The front of an adhesive spreader must come off by hand for washing, and it carries the comb that ridges the bed.

X is forward from the box's front face, Y from its middle, Z up from the screed.
- The box has a flat front wall from Z 89 to 170 and is open below. Its end plates are 812 mm apart.
- M6 hand knobs screw into it at Y ±215, Z 146.
- Headed studs, 12 mm across, stand out at Y ±285, Z 158. Their heads start 7 mm off the box; 5 mm thick latch hooks, pivoting at Z 110 on the gate, wedge behind them.
- The comb slopes at 50° to the screed, its edge at X 46, Z 4. Five M4 screws, at Y 0, ±180 and ±360, sit 46 mm up the slope.
- Pipes rise behind the wall: 38 mm across at Y 0, X -37, and 40 mm at Y ±175, X -32. The two 40 mm ones each carry a 70 mm square plate, centred on the pipe, its underside at Z 176.
- Adhesive pushes with about 40 N. 200 a year.

The latches settle the thickness: 7 mm under the stud heads less a 5 mm hook leaves 2 mm. In 304 sheet that makes about 2.3 kg, easy to hold in one hand as it comes off, and it stands up to wet adhesive and washing.

It is one laser-cut blank with two bends. The upright face lies against the box wall and closes the opening below it. At Z 56 the sheet turns 40° forward into a 36 mm lip at the comb's slope, so the comb bolts on flat. At the top, a 28 mm flange folds back over the wall and stiffens a sheet 811 mm long.

That flange would hit the three pipes, so it has three notches, 48 mm wide. They clear the two 40 mm posts by only 1 mm at the front, which the welding jig has to hold. At the ends 0.5 mm stays free, so the gate pulls out without jamming. It has to come straight forward, since the plates on the posts are only 1 mm above the flange. The studs pass through 12.5 mm holes.

The model, in build123d:

```python
"""Spreader gate. Here forward is -x, and the box's front face is at x = -140; z = 0 is the screed."""

import math
from types import SimpleNamespace as Sizes
from build123d import *

def sin(degrees):
    return math.sin(math.radians(degrees))


def cos(degrees):
    return math.cos(math.radians(degrees))


def grid(us, vs):
    """Spots in rows and columns."""
    return [(u, v) for u in us for v in vs]


def both(size, middle=0.0):
    """The two places at this distance from a middle."""
    return (middle - size, middle + size)


CLEAR = {3: 3.4, 4: 4.5, 5: 5.5, 6: 6.6, 8: 9, 10: 11, 12: 13.5}
SHEET = 2
SPREADER = Sizes(half=406, end_t=4, back=-45, front=-140, nose=-180, low=6, roof=85, top=175, t=4, flange=28, knee=56, skid=14, inlet_x=-103, inlet_top=202, knobs=(-215, 215), knob_z=146, sensors=(-335, 335))
GATE_LATCH = Sizes(ys=(-285, 285), z=110, reach=48, base=2, high=5, stud=12, neck=6)
COMB = Sizes(slope=50, lip=36, start=8, long=60, notch=10, t=2, screw=22, screws=(-360, -180, 0, 180, 360))
RECEIVER = Sizes(x=-108, y=175, z=180, d=62, high=112, foot=70, holes=28, post=40, t=4)
CUT = Mode.SUBTRACT
SIDE, FRONT = Plane.XZ, Plane.YZ  # (x, z) with its normal toward -y; (y, z) with its normal toward +x


def outline(points, plane=Plane.XY, corner=fillet):
    """A polygon; a third number at a point rounds or chamfers that corner."""
    if sum(a[0] * b[1] - b[0] * a[1] for a, b in zip(points, [*points[1:], points[0]])) < 0:
        points = points[::-1]
    with BuildSketch(plane) as sketch:
        Polygon(*[p[:2] for p in points], align=None)
        for p in points:
            if len(p) > 2 and p[2]:
                corner(sketch.vertices().sort_by_distance((p[0], p[1], 0))[0], p[2])
    return sketch.sketch


def prism(points, start, end, plane=Plane.XY, mode=Mode.ADD):
    """An outline, extruded along the plane's normal."""
    extrude(outline(points, plane.offset(start)), end - start, dir=plane.z_dir, mode=mode)


def block(us, vs, ws, r=0, plane=Plane.XY, mode=Mode.ADD):
    """A rectangle with corner radius r, extruded."""
    prism([(us[0], vs[0], r), (us[1], vs[0], r), (us[1], vs[1], r), (us[0], vs[1], r)], *ws, plane, mode)


def rod(d, start, end, spots=((0, 0),), plane=Plane.XY, mode=Mode.ADD):
    """Round bosses along the plane's normal."""
    with BuildSketch(plane.offset(start)) as sketch:
        with Locations(*spots):
            Circle(d / 2)
    extrude(sketch.sketch, end - start, dir=plane.z_dir, mode=mode)


def drill(d, start, end, spots=((0, 0),), plane=Plane.XY):
    """Holes; one of a thread's own diameter is tapped."""
    rod(d, start, end, spots, plane, CUT)


def folded(points, t, r, start, end, plane=Plane.XY):
    """Sheet along a bent line, its metal to the left of the line, with inside radius r."""
    ways = [(Vector(*b) - Vector(*a)).normalized() for a, b in zip(points, points[1:])]
    near, far = [], []
    for p, a, b in zip(points, [ways[0], *ways], [*ways, ways[-1]]):
        turn, mitre = a.cross(b).Z, Vector(-a.Y - b.Y, a.X + b.X) * (t / (1 + a.dot(b)))
        radii = (0, 0) if abs(turn) < 1e-9 else (r + t, r) if turn > 0 else (r, r + t)
        near.append((*p, radii[0]))
        far.append((p[0] + mitre.X, p[1] + mitre.Y, radii[1]))
    prism(near + far[::-1], start, end, plane)


GATE_X = SPREADER.front - SHEET
KEEPERS = grid(GATE_LATCH.ys, [GATE_LATCH.z + GATE_LATCH.reach])
COMB_PLANE = Plane((GATE_X, 0, SPREADER.knee), (-cos(COMB.slope), 0, -sin(COMB.slope)), (-sin(COMB.slope), 0, cos(COMB.slope)))  # x runs down the gate's lip

s = SPREADER
tip = COMB_PLANE.from_local_coords((COMB.lip, 0, 0))
with BuildPart() as part:
    folded([(GATE_X + s.flange, s.top), (GATE_X, s.top), (GATE_X, s.knee), (tip.X, tip.Z)], SHEET, SHEET, *both(s.half - 0.5), SIDE)
    for y in (0, *both(RECEIVER.y)):
        block((GATE_X + 13, 0), both(24, y), (s.top - SHEET, s.top), 4, mode=CUT)
    drill(CLEAR[6], GATE_X, s.front, grid(s.knobs, [s.knob_z]), FRONT)
    drill(GATE_LATCH.stud + 0.5, GATE_X, s.front, KEEPERS, FRONT)
    drill(CLEAR[4], -SHEET, 0, grid([COMB.screw], COMB.screws), COMB_PLANE)

result = part.part
```
